This spindle lets a hand knob shut the valve: turned, it pushes a sliding coupling down by 15.5 mm. Measure from the step in the brass neck that stops it when it is unscrewed.

Below the step the neck has a smooth 18 mm bore, 29 long; above it an M16 × 2 thread, 24 long. The coupling's 9.95 mm journal turns and slides inside the spindle and reaches up to +9. A thrust washer, 10.2 × 17 mm, lies under the spindle with its top at -16. Both the neck's bore and the journal must be sealed against 16 bar.

A 5 mm hexagon key must pass down the middle to the journal. The knob's roof rests at +67.4; it wants a 10 mm square over the top 11 mm, on a 13 mm round, and a snap groove 22 below the roof. Thrust is 1,400 N and hand torque 5 N m. We build 1,500 a year.

Everything here is round but the square, so it is turned from brass bar, and the four flats are milled.

The lower end is a 17.9 mm piston, 16 long, with an O-ring groove outside for the neck and one inside for the journal. At full travel the outer seal sits 20.5 below the step, still inside the 29 mm bore. The piston's upper shoulder meets the step and ends the unscrewing.

The thread runs up to 39.5, so it still fills all 24 mm of the neck's thread when shut. Its relief is the weakest section: 13.2 mm outside and 10 inside, 58 mm², or 24 MPa under 1,400 N.

The 10 mm bore ends at +10, just over the journal. Above that, 6.5 mm clears the key, which is 5.8 across corners. The knob's snap groove is 11.8 mm in diameter.

CAD program (CadQuery, mm):

```python
"""Shut-off spindle. Its thread lies dry and is greased: the knob takes 2 N m on the way, and under 4 to seat at 16 bar."""

from math import radians, tan
import cadquery as cq

PLAY = 0.1  # off the shaft of a sliding or sealed fit
LIGHT_SQUEEZED = 1.75
LIGHT_GROOVE_W = 2.7
WASHER_T = 1
LEAD_ANGLE = 30  # where a seal enters
HEAD_Z = 89
NECK_STEP = 197
NECK_BORE = 18
BACK_STOP = 18
SHUT_THREAD = (16, 2)
SHUT_PISTON_H = 16
SHUT_SEAL_AT = -5
SHUT_THREAD_H = 41
JOURNAL_D = 10
JOURNAL_H = 26
JOURNAL_SEAL_AT = -11
DRIVE_D = 13
DRIVE_AF = 10
DRIVE_H = 11
KEY_WAY_D = 6.5
BARB_AT = 22
KNOB_Z = 324
KNOB_H = 51
DISH_DEEP = 1
KNOB_WALL = 2.6
NECK_Z = HEAD_Z + NECK_STEP
SHUT_Z = NECK_Z + BACK_STOP
COUPLING_Z = SHUT_Z - SHUT_PISTON_H - WASHER_T
JOURNAL_ROOF = COUPLING_Z + JOURNAL_H + 1 - SHUT_Z
KNOB_ROOF = KNOB_H - DISH_DEEP - KNOB_WALL
SHUT_H = KNOB_Z + KNOB_ROOF - SHUT_Z
LEAD_IN = 1 / tan(radians(LEAD_ANGLE))


def section(*corners):
    """The half section of a round piece, from corners (diameter, height)."""
    return cq.Workplane("XZ").polyline([(d / 2, z) for d, z in corners]).close()


def groove(inner, outer, z, width):
    ring = section((inner, z), (outer, z), (outer, z + width), (inner, z + width))
    return ring.revolve(360, (0, 0, 0), (0, 1, 0))


def light_groove(d, z, inside=False):
    """For a seal that moves on the diameter d: in the shaft, or inside the bore."""
    way = 1 if inside else -1
    return groove(d - way, d + 2 * way * LIGHT_SQUEEZED, z - LIGHT_GROOVE_W / 2, LIGHT_GROOVE_W)


def lead_in(bore, z, way, size=1):
    """Two corners from a face into its bore, which runs up (1) or down (-1)."""
    return (bore + 2 * size, z), (bore, z + way * size * LEAD_IN)


def root(thread):
    """The diameter of a male thread's relief."""
    return round(thread[0] - 1.4 * thread[1], 1)


piston, barb = NECK_BORE - PLAY, SHUT_H - BARB_AT
spindle = section(
    *lead_in(JOURNAL_D, -SHUT_PISTON_H, 1, 0.5)[::-1],
    (piston - 2 * 0.5, -SHUT_PISTON_H), (piston, -SHUT_PISTON_H + 0.5),
    (piston, -0.3), (piston - 2 * 0.3, 0),
    (SHUT_THREAD[0], 0), (SHUT_THREAD[0], SHUT_THREAD_H - 1.5),
    (DRIVE_D, SHUT_THREAD_H), (DRIVE_D, SHUT_H - 1), (DRIVE_D - 2 * 1, SHUT_H),
    (KEY_WAY_D, SHUT_H), (KEY_WAY_D, JOURNAL_ROOF), (JOURNAL_D, JOURNAL_ROOF),
).revolve(360, (0, 0, 0), (0, 1, 0))

# all that lies outside the square of the drive
flats = (
    cq.Workplane("XY", origin=(0, 0, SHUT_H))
    .rect(2 * DRIVE_D, 2 * DRIVE_D)
    .rect(DRIVE_AF, DRIVE_AF)
    .extrude(-(DRIVE_H + 0.5))
)

result = (
    spindle
    .cut(light_groove(NECK_BORE, SHUT_SEAL_AT))
    .cut(light_groove(JOURNAL_D, JOURNAL_SEAL_AT, inside=True))
    .cut(groove(root(SHUT_THREAD), NECK_BORE, 0, 5))
    .cut(groove(DRIVE_D - 1.2, DRIVE_D + 1, barb - 2, 3))
    .cut(flats)
)
```
